- **Job:** cover the bare, hollow stud at the lower end of each tail support on a toy car, so that the support looks finished.
- **Stud:** 8.025 mm across and 4.9 mm long, in the middle of a 10 x 10 mm end face.
- **Room:** the support swings about an axis 5 mm behind the stud's foot and 0.6 mm above its middle. A finger grip on the chassis then passes the part's upper front edge, 15.8 mm from that axis. The part must not reach it.
- **Handling:** pushed on and pulled off by a child with 15 to 40 N, and safe to touch.
- **Surroundings:** indoors or in the sun, up to 50 °C.
- **Number:** 100,000 a year.

A 10 mm cube carries on the support's square section and passes the finger grip with about 0.3 mm to spare at its upper front edge. Its outer edges are rounded for small hands. It comes off and is small enough to choke on, so the toy is not for children under three, and its box must say so.

The socket narrows to 8.0 mm, so the stud is 0.025 mm tight; the holding force is to be tested. The stud needs only 4.9 mm of depth, but the socket goes down 8.5 mm. That leaves a floor of 1.5 mm next to side walls of 1 mm. A socket just deep enough would leave almost 5 mm of solid plastic, which would sink and show.

ABS keeps its shape at 50 °C, but a press fit in it slackens with time, and faster when warm. The holding force must therefore also be tested after some weeks on the stud at 50 °C, and still be at least 15 N. The tool is a plain cavity and core without slides, gated at a corner of the open face, which lies against the support.

CAD program (build123d, mm):

```python
"""End cube. Caps the stud of a tail support; its socket opens at z = 0, against the support."""

from functools import cache
from math import radians, tan
from build123d import *

ROD = 10  # side of the cube, as of the support's square section
HOLE_D = 8
SEAT_D, SEAT_H = 8.5, 0.4  # recess at the mouth, for the collar of the toy's loose pegs; the stud has none
LAND_AT = 2.5  # the socket is drafted this deep, then straight where it grips
LEAD = 0.3  # lead-in of socket and stud
EDGE_R, CORNER_R = 0.3, 0.5  # round the closed end, and along the four sides
STUD_L = 4.9  # length of the support's stud
DRAFT = 0.55
SLOPE = tan(radians(DRAFT))
CUBE_ROOM = 8.5  # depth of the cube's socket


def turned(*outline):
    """A body of revolution about z from (radius, z) corners."""
    with BuildPart() as body:
        with BuildSketch(Plane.XZ):
            Polygon(*outline, align=None)
        revolve(axis=Axis.Z)
    return body.part


def mouth(land_at=LAND_AT):
    """Corners of a peg hole from z = 0 to the land that grips: the collar's seat, a lead-in and the draft."""
    r, start = HOLE_D / 2, SEAT_H + LEAD
    return [(SEAT_D / 2 + 0.02, 0), (SEAT_D / 2, SEAT_H), (r + 0.1, SEAT_H), *([(r + (land_at - start) * SLOPE, start)] if land_at > start else []), (r, land_at)]


@cache
def socket(depth):
    """A blind peg hole that runs from z = 0 along +z."""
    r, waist = HOLE_D / 2, STUD_L - LEAD
    return turned((0, 0), *mouth(), (r, waist), (r - SLOPE * (depth - waist) - LEAD, depth), (0, depth))


with BuildPart() as cube:
    with BuildSketch():
        RectangleRounded(ROD, ROD, CORNER_R)
    extrude(amount=ROD, taper=DRAFT)
    fillet(cube.faces().sort_by(Axis.Z)[-1].edges(), EDGE_R)
    add(socket(CUBE_ROOM), mode=Mode.SUBTRACT)

result = cube.part
```
